Halfway up a stacker's mast, a lift cylinder of 65 mm outside diameter has to be held upright without any welding on its barrel. A steel cross-tie 40 mm high has its face 35 mm from the cylinder's axis; from the other side comes a loose clamp whose flat faces end 1 mm short of the axis, with two M6 screws 46 mm to either side. Two fixed seats on the tie, one per screw, receive barrel and clamp and must hold 0.7 kN sideways, which is 2% of the ram's force; 300 seats are needed a year.

Each seat fills the space between tie and barrel on its own side. It is a block of S355, 33 x 38 mm, cut by laser from 15 mm plate with the barrel's 32.5 mm radius in one corner, and welded to the tie.

The block begins 18 mm from the middle. There 8 mm of steel remains behind the barrel; carried to the middle, it would thin to a 2.5 mm sliver. Its flat face lies 2 mm on the tie's side of the axis, so a 3 mm gap stays open to the clamp and the screws grip the barrel before the faces meet.

The M6 thread is 16 mm deep, with 10 mm of steel outside its axis. If the whole 0.7 kN pulls on the two screws, each carries 350 N, or 17 MPa.

The model, in CadQuery:

```python
"""Barrel seat. About the cylinder's axis; two of them are welded to the middle tie."""

import math
import cadquery as cq


def tan(degrees):
    return math.tan(math.radians(degrees))


PITCH = {3: 0.5, 4: 0.7, 5: 0.8, 6: 1, 8: 1.25, 10: 1.5, 12: 1.75, 16: 2}
DRILL_POINT = 118
MAST_X = 161
FLANGE_T = 14
WEB_W = 80
MAST_FRONT = MAST_X + WEB_W / 2 + FLANGE_T
RAM_X = 180
BARREL_D = 65
YOKE_T = 15
YOKE_HALF = 56
YOKE_SCREW_Y = 46
YOKE_SPLIT = (-1, 2)
SEAT_INNER = 18


def threaded_hole(d, at, depth):
    """A drilled blind hole along x; under the thread the core hole goes three pitches deeper."""
    core, end = round(d - PITCH[d], 1), depth + 3 * PITCH[d]
    return (
        cq.Workplane("XY", origin=at)
        .polyline([
            (0, 0),
            (0, d / 2),
            (depth, d / 2),
            (depth, core / 2),
            (end, core / 2),
            (end + core / 2 / tan(DRILL_POINT / 2), 0),
        ])
        .close()
        .revolve(360, (0, 0), (1, 0))
    )


seat = cq.Workplane("XY", origin=(YOKE_SPLIT[1], SEAT_INNER, 0)).box(
    MAST_FRONT - RAM_X - YOKE_SPLIT[1],
    YOKE_HALF - SEAT_INNER,
    YOKE_T,
    centered=(False, False, True),
)
barrel = cq.Workplane("XY").circle(BARREL_D / 2).extrude(YOKE_T, both=True)
seat = seat.cut(barrel).cut(threaded_hole(6, (YOKE_SPLIT[1], YOKE_SCREW_Y, 0), 16))

result = seat
```
